Short chain loops link the 17 rollers of a carton conveyor, and fingers must be kept out of them from below and from the roller side. Datum: the chain-side rail's inner face, the rollers' axis and one end of the 1,594 mm rail. The roller bodies end 70 mm from the rail; 41 mm hubs run on towards it, and the chains fill 15 to 54 mm from the rail and 32.5 mm above and below the axis. The first roller is 34 mm from the end; nine pitches of 95.25 mm follow, then 69.85, 120.65 and five more of 95.25. Three supports with M5 threads lie 55 mm below the axis, 30 mm from the rail, at 32, 1,032 and 1,407 mm. At the last roller a motor chain comes up from below, centred 47 mm from the rail; a guard of its own shuts it in up to 56 mm below the axis. A cover closes the top of the chains, 35 mm above the axis. The rollers are laid in from above. 60 a year.

One bent sheet can close both open sides: a web between roller bodies and chains, and a floor under the chains. I use 2 mm aluminium 5052-H32, which bends well and stays light at 1,594 mm long. The notches and holes all come from one laser program, so the uneven roller pitch costs nothing.

The web stands 67 mm from the rail, 3 mm clear of the roller bodies, and is 89 mm high. Its 17 notches are 45 mm wide, 2 mm clear of the hubs all round. They open upwards, so rollers can be laid in and lifted out with the tray in place. Five 5.4 mm holes for clinch nuts take a strip that closes the notches above the hubs.

The floor is 62 mm wide and lies on the three supports, with about 20 mm to the chains. A notch 20 mm wide, cut 81 mm in from the floor's end, lets the motor chain through. The floor alone doesn't keep fingers out there: the motor chain's guard, 1 mm below, must be in place.

The part in FreeCAD (millimetres):

```python
"""Chain tray, where it stands in the conveyor: x and y from the conveyor's middle, z from the ground.
The rail's inner face is x = 230, the end that the brief measures from is y = -797, and the rollers' axis is z = 550."""

import math

import FreeCAD as App
import Part
from FreeCAD import Vector

CLEAR = {3: 3.4, 4: 4.5, 5: 5.5, 6: 6.6, 8: 9, 10: 11}
CLINCH = {3: (4.2, 6.3, 1.5), 4: (5.4, 7.9, 2), 5: (6.4, 8.7, 2), 6: (8.7, 11, 4)}  # shank, body, height


def both(size, middle=0):
    return (middle - size, middle + size)


LANE_HALF = 230
LANE_END = 800
SIDE_Z = (465, 585)
SIDE_END = 3
ROLLER_Z = 550
FIRST_ROLLER = -763
SPROCKET_X = (183, 208)
SPROCKET_TEETH = 13
SPROCKET_HUB = 41
CHAIN_PITCH, LOOP_LINKS, SHORT_LINKS, LONG_LINKS = 12.7, 28, 24, 32
LINKS = [LOOP_LINKS] * 9 + [SHORT_LINKS, LONG_LINKS] + [LOOP_LINKS] * 5  # one roller stands back, to leave a finger's 25 beside a stopper that rises between the rollers: a short pitch, then a long one
CENTRES = {links: (links - SPROCKET_TEETH) * CHAIN_PITCH / 2 for links in LINKS}
ROLLER_COUNT = len(LINKS) + 1
ROLLER_Y = [FIRST_ROLLER + sum(CENTRES[links] for links in LINKS[:k]) for k in range(ROLLER_COUNT)]
LANE_TIE = (40, 20)
LANE_TIE_Z = 485
LANE_TIE_Y = (-765, 610)
TRAY_X, TRAY_Z, TRAY_THICK, TRAY_SCREW_X = 163, LANE_TIE_Z + LANE_TIE[1] / 2, 2, 200  # shuts the chains in from below and between the rollers
COMB_Z, HUB_NOTCH = (540, SIDE_Z[1] - 1), SPROCKET_HUB + 4  # the comb is the strip that closes the notches above the hubs
COMB_SCREWS = [((ROLLER_Y[k] + ROLLER_Y[k + 1]) / 2, ROLLER_Z + 20) for k in (0, 4, 8, 11, 15)]
CARTON_SIZE = (300, 430, 315)
STOPPER_BLADE = (92, 40, 20)
STOPPER_Y = (CARTON_SIZE[1] + STOPPER_BLADE[1]) / 2


def bent(x, z, t, r, y):
    """The section of a bent sheet, square to y: x and z run from the outer faces to the free edges, r is the inside radius."""
    cx, cz = x[0] + t + r, z[0] + t + r

    def line(a, b):
        return Part.LineSegment(Vector(a[0], y, a[1]), Vector(b[0], y, b[1])).toShape()

    def bend(radius):
        d = radius * math.sqrt(0.5)
        return Part.Arc(Vector(cx - radius, y, cz), Vector(cx - d, y, cz - d), Vector(cx, y, cz - radius)).toShape()

    return Part.Face(Part.Wire([
        line((x[0], z[1]), (x[0], cz)),
        bend(r + t),
        line((cx, z[0]), (x[1], z[0])),
        line((x[1], z[0]), (x[1], z[0] + t)),
        line((x[1], z[0] + t), (cx, z[0] + t)),
        bend(r),
        line((x[0] + t, cz), (x[0] + t, z[1])),
        line((x[0] + t, z[1]), (x[0], z[1])),
    ]))


def hub_notch(x, y, edge):
    """Open toward the upper edge of the sheet."""
    r = HUB_NOTCH / 2
    top = edge + r
    left, right = Vector(x, y - r, ROLLER_Z), Vector(x, y + r, ROLLER_Z)
    arc = Part.Arc(left, Vector(x, y, ROLLER_Z - r), right).toShape()
    sides = Part.makePolygon([right, Vector(x, y + r, top), Vector(x, y - r, top), left])
    return Part.Face(Part.Wire([arc] + sides.Edges)).extrude(Vector(TRAY_THICK, 0, 0))


SIDE_LENGTH = LANE_END - SIDE_END
TRAY_SCREWS = [(TRAY_SCREW_X, y) for y in (*LANE_TIE_Y, STOPPER_Y)]

section = bent((TRAY_X, LANE_HALF - 5), (TRAY_Z, COMB_Z[1]), TRAY_THICK, TRAY_THICK, -SIDE_LENGTH)
sheet = section.extrude(Vector(0, 2 * SIDE_LENGTH, 0))

cuts = [hub_notch(TRAY_X, y, COMB_Z[1]) for y in ROLLER_Y]

# for the motor's chain
us, vs = both(10, SPROCKET_X[0]), both(45, ROLLER_Y[-1])
window = Part.makeBox(us[1] - us[0], vs[1] - vs[0], TRAY_THICK, Vector(us[0], vs[0], TRAY_Z))
corners = [e for e in window.Edges if abs(e.Length - TRAY_THICK) < 1e-6]
cuts.append(window.makeFillet(3, corners))

cuts += [Part.makeCylinder(CLEAR[5] / 2, TRAY_THICK, Vector(x, y, TRAY_Z)) for x, y in TRAY_SCREWS]
cuts += [Part.makeCylinder(CLINCH[4][0] / 2, TRAY_THICK, Vector(TRAY_X, y, z), Vector(1, 0, 0)) for y, z in COMB_SCREWS]

for tool in cuts:
    sheet = sheet.cut(tool)

result = sheet
Part.show(result)
```
